Design the front and top of a belt cover on a flail mower. It shields the pulley nearest the cutting head and must lift off for a belt change. Sizes in mm, from the rotor's axis: y rearward, z up, x to the right of the machine's middle.

- Pulley at (200, 270), x = 121.5 to 184.5; the belt's back runs at 76 radius.
- The head's hood is flat at z = 205 and carries M6 threads at x = 122 and 205, y = 98.
- Behind, a fixed guard has its top at z = 356 from y = 264 on, with M6 threads at x = 110 and 205, y = 276.
- A cradle arm's inner face is at x = 236; the arm's ear beside the pulley reaches forward to y = 142 and up to z = 328. On the other side a flat sheet, from x = 90 to 92, closes the cover and is joined to this part.
- Stems and branches brush over it; a failed belt may strike it from inside.
- 300 yearly.

The cover has to bridge from the hood up and over the pulley to the fixed guard, and come off with four screws. One strip of 2 mm DC01 does this, laser-cut and then bent and rolled.

It starts with a foot on the hood, turned forward so that its two screws are reached from outside. The wall rises at y = 112 to 114 and curves back with an inner radius of 86 mm, centred on the pulley. This leaves 10 mm round the belt, and branches slide over the curve.

The top lies on the guard at z = 356 and runs back to y = 288, a lap of 24 mm. Because this piece is uppermost, it lifts straight off without disturbing the guard.

The strip spans x = 92 to 235: welded to the closing sheet on one side, 1 mm clear of the arm on the other. On that second side the arm's ear ends 28 mm short of both the wall and the top, and the strip alone would let fingers reach the running belt through these gaps. A 2 mm lip closes them, welded inside this edge at x = 233 to 235. It runs from the wall back to y = 147 and from the top down to z = 323, which laps the ear by 5 mm; along the top it ends at y = 263, ahead of the guard, so the cover still lifts straight off.

The guard's own side lies on the arm's outer face, at x = 244. Beside it the lip alone would leave a slot 9 mm wide, 50 mm from the pulley, where ISO 13857 asks for 80 mm. A 2 mm tab, welded across the lip's rear end, reaches out over the ear to x = 243 and fills this slot. The four screw holes are 6.6 mm, to allow for welding tolerance.

The model, in CadQuery:

```python
"""Cowl band. Here x runs to the machine's left, so the brief's x values are negative."""

import cadquery as cq

SHEET = 2  # covers and guards
CLEAR = {3: 3.4, 4: 4.5, 6: 6.6, 8: 9, 10: 11, 12: 13}
HOOD_TOP = 205
ARM_X, ARM_T = 236, 8
EAR_FRONT, EAR_TOP, EAR_LAP = 142, 328, 5  # the arm's ear beside the pulley, and how far the lip laps it
CROSS = (200, 270)
GUARD_R = 88
GUARD_FRONT = 264
COWL_X = -92
GUARD_TOP = CROSS[1] + GUARD_R - 2
GUARD_LAP = 24  # the guard lies on the arm's ear, and the cowl on the guard
LAP_BOLTS = [(x, GUARD_FRONT + GUARD_LAP / 2) for x in (-205, -110)]
COWL_BOLTS = [(x, CROSS[0] - GUARD_R - 14) for x in (-205, -122)]

front, top = CROSS[0] - GUARD_R, CROSS[1] + GUARD_R
bend = HOOD_TOP + 2 * SHEET  # top of the bend at the foot, inner radius SHEET

band = (
    cq.Workplane("YZ", origin=(1 - ARM_X, 0, 0))
    .moveTo(front - 25, HOOD_TOP)
    .lineTo(front - SHEET, HOOD_TOP)
    .tangentArcPoint((front + SHEET, bend), relative=False)
    .lineTo(front + SHEET, CROSS[1])
    .tangentArcPoint((CROSS[0], top - SHEET), relative=False)
    .lineTo(GUARD_FRONT + GUARD_LAP, top - SHEET)
    .lineTo(GUARD_FRONT + GUARD_LAP, top)
    .lineTo(CROSS[0], top)
    .tangentArcPoint((front, CROSS[1]), relative=False)
    .lineTo(front, bend)
    .tangentArcPoint((front - SHEET, HOOD_TOP + SHEET), relative=False)
    .lineTo(front - 25, HOOD_TOP + SHEET)
    .close()
    .extrude(COWL_X + ARM_X - 1)
)

# it closes the gaps round the arm's ear
near, low, end = EAR_FRONT + EAR_LAP, EAR_TOP - EAR_LAP, GUARD_FRONT - 1
lip = (
    cq.Workplane("YZ", origin=(1 - ARM_X, 0, 0))
    .moveTo(front + 1, HOOD_TOP + SHEET)
    .lineTo(near, HOOD_TOP + SHEET)
    .lineTo(near, low)
    .lineTo(end, low)
    .lineTo(end, top - 1)
    .lineTo(CROSS[0], top - 1)
    .tangentArcPoint((front + 1, CROSS[1]), relative=False)
    .close()
    .extrude(SHEET)
)

# a tab over the ear, out to the guard's side
tab = (
    cq.Workplane("XY")
    .box(ARM_T + SHEET, SHEET, GUARD_TOP - EAR_TOP - SHEET, centered=False)
    .translate((1 - ARM_X - ARM_T, end - SHEET, EAR_TOP + SHEET))
)

band = band.union(lip).union(tab)

for z, places in ((HOOD_TOP, COWL_BOLTS), (GUARD_TOP, LAP_BOLTS)):
    band = band.cut(
        cq.Workplane("XY", origin=(0, 0, z))
        .pushPoints(places)
        .circle(CLEAR[6] / 2)
        .extrude(SHEET)
    )

result = band
```
